This part carries a wheel's bearings in the end of a toy robot's barrel-shaped housing. Two per robot, 12,000 a year.

Distances run outward along the axle from the robot's middle. The housing has a groove of radius 35.1 from 37.7 to 39.7, split fore and aft, with a key 2.8 wide reaching in to radius 32.2 at front and back. Two ball bearings, 27 outside and 4 wide, lie at 29.3 to 33.3 and 37.8 to 41.8. They go in from the inner side, followed by a wave washer 1 high that pushes outward with 20 N. A motor bracket then closes the bore at 28.3, held by three 2.2 screws at radius 19.5, at 90 (straight forward), 195 and 345 degrees, each reaching 4.5 deep.

With a child leaning on the robot, the outer bearing carries 176 N and the inner one 121 N the opposite way. Pulling the wheel off adds 27 N outward. A turning part of radius 11.3 passes the outer end, and its flange turns beyond 44.8. The flange's screw heads, at radius 14.9 to 19.1, reach in to 43, and the wheel's turning connector, from radius 18 to 33, reaches in to 42.

Both bearings must share one axis, so they share one bore. I mould the part in glass-filled PBT, which is stiff and takes up little water, with the seat left small. A lathe then bores it to 27.01 in one pass. A moulded bore alone would have draft and leave one bearing loose.

The seat is a tube with 2 mm walls, which thin to 1.4 at the lip, standing through a disc 70 across and 1.8 thick that drops into the housing's groove. Slots 3 wide take the keys, so the disc cannot turn.

At the outer end a lip 1.1 thick reaches 1.5 inward and stops the outer bearing. It takes preload and wheel pull together, 47 N. Bending at its root is 6 x 47 x 1.5 / (π x 27 x 1.1²) = 4 MPa. Its opening of radius 12 clears the turning part by 0.7.

Three bosses, 4.8 across, end level with the tube at 28.3, each tied to it by a rib. Their pilots stop at the disc, so no swarf gets through toward the turning side.

The model, in FreeCAD:

```python
"""End plate."""

import math
import FreeCAD as App
import Part
from FreeCAD import Vector

DRAFT = 1
BOSS_D = 4.8
ST22_PILOT = 1.7
BEARING_D = 27
BEARING_W = 4
INNER_BEARING, OUTER_BEARING = 29.3, 37.8
BEARING_END = OUTER_BEARING + BEARING_W
WASHER_HIGH = 1
SEAT_AT, SEAT_PLAY, SEAT_LEAD, SEAT_WALL, SEAT_LIP = INNER_BEARING - WASHER_HIGH, 0.01, 0.4, 2, 1.1
END_PLATE_AT, END_PLATE_T, END_PLATE_R, END_KEY_W, END_KEY_R = 37.8, 1.8, 35, 3, 32
CARRIER_SCREW_R = 19.5
CARRIER_ANGLES = (90, 195, 345)


def slope(degrees):
    return math.tan(math.radians(degrees))


def turned(points):
    """A body of revolution about z, from its (radius, height) corners."""
    corners = [Vector(r, 0, z) for r, z in points]
    profile = Part.Face(Part.makePolygon(corners + corners[:1]))
    return profile.revolve(Vector(0, 0, 0), Vector(0, 0, 1), 360)


def post(d, start, end, draft=DRAFT):
    """A round boss along z, d across at its start and widening toward its end."""
    height = end - start
    return Part.makeCone(d / 2, d / 2 + height * slope(draft), height, Vector(0, 0, start))


def at_carrier_screws(shape, radius=CARRIER_SCREW_R):
    moved = shape.translated(Vector(radius, 0, 0))
    return [moved.rotated(Vector(0, 0, 0), Vector(0, 0, 1), a) for a in CARRIER_ANGLES]


def rectangle(length, width, z):
    x, y = length / 2, width / 2
    return Part.makePolygon([Vector(-x, -y, z), Vector(x, -y, z), Vector(x, y, z), Vector(-x, y, z), Vector(-x, -y, z)])


def make_end_plate():
    """Closes the barrel's end and seats both bearings in one bore; its lip takes the pull of a wheel coming off"""
    seat, back = (BEARING_D + SEAT_PLAY) / 2, END_PLATE_AT + END_PLATE_T
    tube = seat + SEAT_WALL
    plate = turned([(seat - 1.5, BEARING_END + SEAT_LIP), (seat - 1.5, BEARING_END), (seat, BEARING_END), (seat, SEAT_AT + SEAT_LEAD),
                    (seat + SEAT_LEAD, SEAT_AT), (tube - 0.15, SEAT_AT), (tube, END_PLATE_AT), (END_PLATE_R, END_PLATE_AT),
                    (END_PLATE_R - 0.05, back - 0.3), (END_PLATE_R - 0.35, back), (tube + 0.1, back), (seat + 1, BEARING_END + SEAT_LIP)])

    # a rib ties each boss to the tube
    rib_end = SEAT_AT + 1
    inset = 2 * (END_PLATE_AT - rib_end) * slope(0.6)
    rib = Part.makeLoft([rectangle(3 - inset, 1.5 - inset, rib_end), rectangle(3, 1.5, END_PLATE_AT)], True, True)
    ribs = at_carrier_screws(rib, tube + 0.5)
    bosses = at_carrier_screws(post(BOSS_D, SEAT_AT, END_PLATE_AT, 0.6))
    plate = plate.multiFuse(ribs + bosses).removeSplitter()

    pilots = at_carrier_screws(post(ST22_PILOT + 0.1, SEAT_AT, END_PLATE_AT, -0.6))  # blind
    # the shells' keys stand in these
    keys = [Part.makeBox(END_KEY_W, 6, END_PLATE_T, Vector(-END_KEY_W / 2, y, END_PLATE_AT))
            for y in (END_KEY_R, -END_KEY_R - 6)]
    for tool in pilots + keys:
        plate = plate.cut(tool)
    return plate.removeSplitter()


result = make_end_plate()
Part.show(result)
```
